Drive wheel body for a 15 kg robotic mower. Distances run along the axle from the centre of its cross pin, outward positive.

- Axle: 12 mm in diameter up to +12, where an M8 thread begins. A 16 mm washer and a nut hold the wheel there.
- The cross pin, 4 mm thick and 28 mm long, drives the wheel, which slides on from outside.
- A gear cover stands behind the wheel. It reaches 77 mm from the axis; its face is at -16.5 and its screw heads end at -13.6. A central nose, 28 mm in diameter, ends at -4.2; bosses round it, out to 24 mm from the axis, end at -8.
- A soft tyre, about 205 mm inside, covers -14 to +25 and must not creep.
- A hub cap seats at +15 on three 3.5 mm screws, 62 mm from the axis.
- Loads: 12 N m at stall, 150 N radially.
- Mud, water and sun. 20,000 a year.

The gear cover takes up the space where a flat wheel would have its disc. The wheel is therefore dished: its disc starts at -2.5, 1.7 mm clear of the cover's nose, while the rim reaches back round the cover's nose and screw heads.

It is moulded in PA6-GF30, with a 4 mm disc and a rim that thins outward to 3 mm. Nine ribs on the outer side tie the hub to the rim.

A slot in the hub's inner face slides over the cross pin. At stall each end of the pin pushes with about 12,000/(2 x 10) = 600 N on 8 mm of the slot's flank. The round pin touches it along a line, so wear there is to be tested. A boss thickens the hub round the slot.

The rim narrows outward by 1 degree for the mould. Twelve raised keys, 3 mm wide and 1.2 mm high, stop the tyre from creeping; each carries about 10 N. The bore is moulded small and reamed to 12 mm, so that the rim runs true.

The model, in CadQuery:

```python
"""Wheel."""

from math import radians, tan
import cadquery as cq

WALL = 3
DRAFT, CORE_DRAFT = 1, 0.6  # degrees
PILOT, BOSS = 2.7, 7.5  # for 3.5 mm thread-forming screws
RIM_R = 103
WHEEL_X0 = 179
TYRE_X0 = 181
WHEEL_X1 = 220
WHEEL_WALL, WHEEL_DISH_R, HUB_X0, HUB_X1, HUB_D, SPOKES = 4, 85, 192.5, 207, 20, 9
TYRE_KEYS, TYRE_KEY = 12, (3, 1.2)
CAP_SCREW_R = 62
CAP_SEAT_X = 210
BEARING_BORE = 12
PIN_D = 4
PIN_LENGTH = 28
PIN_X = 195


def slope(angle):
    return tan(radians(angle))


def post(d, root, tip, at=(0, 0), draft=DRAFT):
    """A drafted boss or core along z, d across at its tip."""
    height = abs(tip - root)
    cone = cq.Solid.makeCone(d / 2 + height * slope(draft), d / 2, height, cq.Vector(*at, root), cq.Vector(0, 0, tip - root))
    return cq.Workplane(obj=cone)


def pilot(mouth, floor, at):
    """The cored hole for a thread-forming screw, of its nominal size 6 deep."""
    return post(PILOT - 2 * (abs(floor - mouth) - 6) * slope(CORE_DRAFT), mouth, floor, at, CORE_DRAFT)


def block(root, tip, z0, z1, at=(0, 0), r=0):
    """A box along z with the sides root at z0 and tip at z1."""
    bottom, top = cq.Sketch().rect(*root), cq.Sketch().rect(*tip)
    if r:
        bottom, top = bottom.vertices().fillet(r), top.vertices().fillet(r)
    return (
        cq.Workplane("XY", origin=(*at, z0))
        .placeSketch(bottom, top.moved(cq.Location(cq.Vector(0, 0, z1 - z0))))
        .loft(ruled=True)
    )


def turned(profile):
    """A profile of (radius, z) revolved about z."""
    return cq.Workplane("XZ").polyline(profile).close().revolve(360, (0, 0, 0), (0, 1, 0))


def fin(start, end, root, tip, t=2):
    """A drafted rib along z between two radii on the x axis, t thick at its tip."""
    length, grow = end - start, 2 * abs(tip - root) * slope(CORE_DRAFT)
    return block((length + grow, t + grow), (length, t), root, tip, ((start + end) / 2, 0))


def circle_of(part, count, first=0):
    """Copies of a part, turned about z."""
    return part.newObject([part.val().rotate((0, 0, 0), (0, 0, 1), first + k * 360 / count) for k in range(count)])


def rim_r(z):
    """The tyre's seat, which narrows outward."""
    return RIM_R - (z - TYRE_X0 + WHEEL_X0) * slope(DRAFT)


def tyre_keys():
    start, end = TYRE_X0 - WHEEL_X0, WHEEL_X1 - WHEEL_X0
    width, height = TYRE_KEY[0], 2 * TYRE_KEY[1] + 1
    key = block((height, width), (height - 0.8, width - 0.8), start, end - 10, (RIM_R - 0.5, 0))
    return circle_of(key, TYRE_KEYS)


def wheel_blank():
    """A drum, dished on its inner side to clear the gear cover, as it leaves the mould; z = 0 is the inner face."""
    w, start, end, web, hub = WHEEL_WALL, TYRE_X0 - WHEEL_X0, WHEEL_X1 - WHEEL_X0, HUB_X0 - WHEEL_X0, HUB_X1 - WHEEL_X0
    seat, pin = CAP_SEAT_X - WHEEL_X0, PIN_X - WHEEL_X0
    wheel = turned([(0, web), (WHEEL_DISH_R - 5, web), (WHEEL_DISH_R, 0), (RIM_R - 2, 0), (RIM_R, start), (rim_r(end), end),
                    (rim_r(end) - WALL, end), (RIM_R - w - 0.2, w + 1), (RIM_R - w - 1.2, w), (WHEEL_DISH_R + 2.8, w), (WHEEL_DISH_R - 2.2, web + w), (0, web + w)])
    wheel = wheel.union(tyre_keys())

    # Hub, spokes and the bosses of the hub cap
    wheel = wheel.union(post(HUB_D - 0.5, web + 1, hub))
    wheel = wheel.union(block((PIN_D + 7, PIN_LENGTH + 7), (PIN_D + 6.6, PIN_LENGTH + 6.6), web + 1, pin + PIN_D / 2 + w - 1, r=3))
    dish = turned([(0, 0), (WHEEL_DISH_R + 1.5, 0), (WHEEL_DISH_R - 3.5, web + 2), (0, web + 2)])
    spoke = fin(HUB_D / 2 - 1, RIM_R - WALL, 1, hub - 1, 2.2).cut(dish)
    wheel = wheel.union(circle_of(spoke, SPOKES, 90))
    wheel = wheel.union(circle_of(post(BOSS, web + 1, seat, (CAP_SCREW_R, 0)), 3, 90))
    wheel = wheel.cut(circle_of(pilot(seat, web + w, (CAP_SCREW_R, 0)), 3, 90))

    # Cored hole, and the slot that takes the axle's cross pin
    wheel = wheel.cut(turned([(0, web), (BEARING_BORE / 2 + 0.6, web), (BEARING_BORE / 2 - 0.35, web + 0.9), (BEARING_BORE / 2 - 0.5, hub), (0, hub)]))
    return wheel.cut(block((PIN_D + 0.4, PIN_LENGTH + 1), (PIN_D + 0.1, PIN_LENGTH + 0.6), web - 1, pin + PIN_D / 2))


bore = cq.Workplane("XY", origin=(0, 0, HUB_X0 - WHEEL_X0)).circle(BEARING_BORE / 2).extrude(HUB_X1 - HUB_X0)
result = wheel_blank().cut(bore)  # reamed, so that the rim runs true
```
